Open bath of a laboratory circulator: water or glycol, −10 to 100 °C, 2,000 a year. Datum: its middle, at the underside of the deck from which it hangs; y rearward, mm.

- Holds at least 5 L. The front needs a clear 120 × 110, usable 150 deep.
- Deck: 304, 1.21 thick, opening 146.8 × 309.8 with 40 corner radii. A bar crosses it from y −26 to 3. Its underside is flat over x ±100, y −169 to 175.
- Behind the bar stands an evaporator coil, 120 across, centred at y 76. Its 7.94 legs leave through the floor at (±49, 124).
- Drain pipe: 9.53, at (0, −37)
- The pump head's M4 screws pass the deck at x ±78, y −2 and 154
- Load: 6 kg, 59 N
- Room for the walls: x ±73, y −154 to 160
- Wiped clean by hand; must not leak onto electrics

A folded tank would have welded seams up its corners, in hot fluid and above the electrics. This one is drawn from a single 0.91 mm sheet of 304, so the only welds in the fluid are round its three pipes.

Inside it is 137 × 300 × 170 mm. The width leaves 8.5 mm on either side of the coil, and the length gives 124 mm of clear space ahead of the deck's bar. In plan it measures about 400 cm², so 5 L stands 5,000 / 400 = 12.5 cm deep before anything is immersed.

The corners have 35 mm radii, because a draw this deep would tear at tight ones; even so it takes three stages with anneals between. A 12 mm radius round the floor is easy to wipe.

A 16 mm flange lies under the deck for welding. It has four 4.5 mm holes for the head's screws, whose nuts are welded beneath. The floor's holes, 8 and 9.6 mm, fit the pipes within 0.1 mm, as thin welds need.

The part in CadQuery (millimetres):

```python
"""Tank."""

import cadquery as cq

SIDES = (1, -1)
THIN = 0.91
CLEAR = {3: 3.4, 3.5: 3.8, 4: 4.5, 6: 6.6}
TANK_Y, TANK_W, TANK_L, TANK_DEPTH, TANK_R, TANK_FOOT_R, TANK_DIE_R, TANK_FLANGE = -3, 137, 300, 170, 35, 12, 4, 16
COIL_LEG = (49, 48)
ELBOW_Y = -40
PUMP_Y = 73
THUMB_PITCH = 156
THUMBS = [(sx * THUMB_PITCH / 2, sy * THUMB_PITCH / 2) for sy in SIDES for sx in SIDES]
COIL_LEGS = [(s * COIL_LEG[0], PUMP_Y + COIL_LEG[1]) for s in SIDES]
TANK_HOLES = [*[(x, y + PUMP_Y - TANK_Y, 0, CLEAR[4]) for x, y in THUMBS], *[(x, y - TANK_Y, -TANK_DEPTH, 8) for x, y in COIL_LEGS], (0, ELBOW_Y - TANK_Y, -TANK_DEPTH, 9.6)]


def holes(body, points, d, z0, z1):
    """Cut round holes at points of the XY plane, from z0 to z1."""
    return body.cut(cq.Workplane("XY", origin=(0, 0, z0)).pushPoints(points).circle(d / 2).extrude(z1 - z0))


def tank_form(grow):
    """The tank's inside (grow 0) or outside (grow THIN) as a solid, with a plate over its flange. The flange's top is z = 0."""
    form = (
        cq.Workplane("XY")
        .rect(TANK_W + 2 * grow, TANK_L + 2 * grow)
        .extrude(-TANK_DEPTH - grow)
        .edges("|Z")
        .fillet(TANK_R + grow)
        .faces("<Z")
        .edges()
        .fillet(TANK_FOOT_R + grow)
    )
    plate = (
        cq.Workplane("XY", origin=(0, 0, -grow))
        .rect(TANK_W + 2 * TANK_FLANGE, TANK_L + 2 * TANK_FLANGE)
        .extrude(grow + 1)
        .edges("|Z")
        .fillet(10)
    )
    x, y = TANK_W / 2 + grow + 1, TANK_L / 2 + grow + 1
    mouth = cq.selectors.BoxSelector((-x, -y, -grow - 0.1), (x, y, -grow + 0.1), boundingbox=True)
    return form.union(plate).edges(mouth).fillet(TANK_DIE_R + THIN - grow)


tank = tank_form(THIN).cut(tank_form(0))
for x, y, z, d in TANK_HOLES:
    tank = holes(tank, [(x, y)], d, z - THIN, z)

result = tank
```
